Two upright steel cheeks, each 3.5 mm thick, stand 83 mm apart in a hand winch. Near their front top corners they have 6.6 mm holes in line, and a 1 mm cover lug lies over the outside of one hole. I need the member that holds the cheeks at that distance, against both spreading and closing.

Take the holes' common axis as datum. The winch rope runs forward above it, and its underside comes down to 13.5 mm from the axis. If someone pulls too low, the rope lies on your part: 5.3 kN turned through 10 degrees presses with about 920 N at mid-span. The part goes in after the cheeks are in place and must come out again for service. It lives outdoors in the wet. 20,000 a year.

A round bar 12 mm across and 83 mm long does both jobs: its square ends set the distance, and a screw in each end pulls the cheeks against them. Being round, it offers no edge to a rope that drags across it.

With 920 N in the middle and the ends taken as free, the moment is 920 x 83 / 4 = 19 N m. On a section of 170 mm³ that is 112 MPa, well within cold-drawn steel.

The 6.6 mm holes suit M6. Each end is tapped 14 mm deep and drilled to 18 mm, so that the tap has room to run out. An M6 x 16 screw with a washer then engages 10 to 11 mm.

The material is free-cutting 11SMnPb30, since all the work is sawing, drilling and tapping. Bright bar needs no turning outside. Zinc plating protects it.

The part in CadQuery (millimetres):

```python
"""Tie bar."""

from math import radians, tan
import cadquery as cq

PLATE = 3.5
HALF_WIDTH = 45
INSIDE = HALF_WIDTH - PLATE
TIE_D = 12
TAP_DEPTH, DRILL_DEPTH = 14, 18


def turned(points):
    return cq.Workplane("XZ").polyline(points).close().revolve(360, (0, 0, 0), (0, 1, 0))


def tapped_hole():
    """M6, down from z = 0."""
    return turned([(0, 0), (3, 0), (3, -TAP_DEPTH), (2.5, -TAP_DEPTH), (2.5, -DRILL_DEPTH), (0, -DRILL_DEPTH - 2.5 / tan(radians(59)))])


hole = tapped_hole().translate((0, 0, INSIDE))

result = (
    cq.Workplane("XY")
    .circle(TIE_D / 2)
    .extrude(INSIDE, both=True)
    .cut(hole)
    .cut(hole.mirror("XY"))
)
```
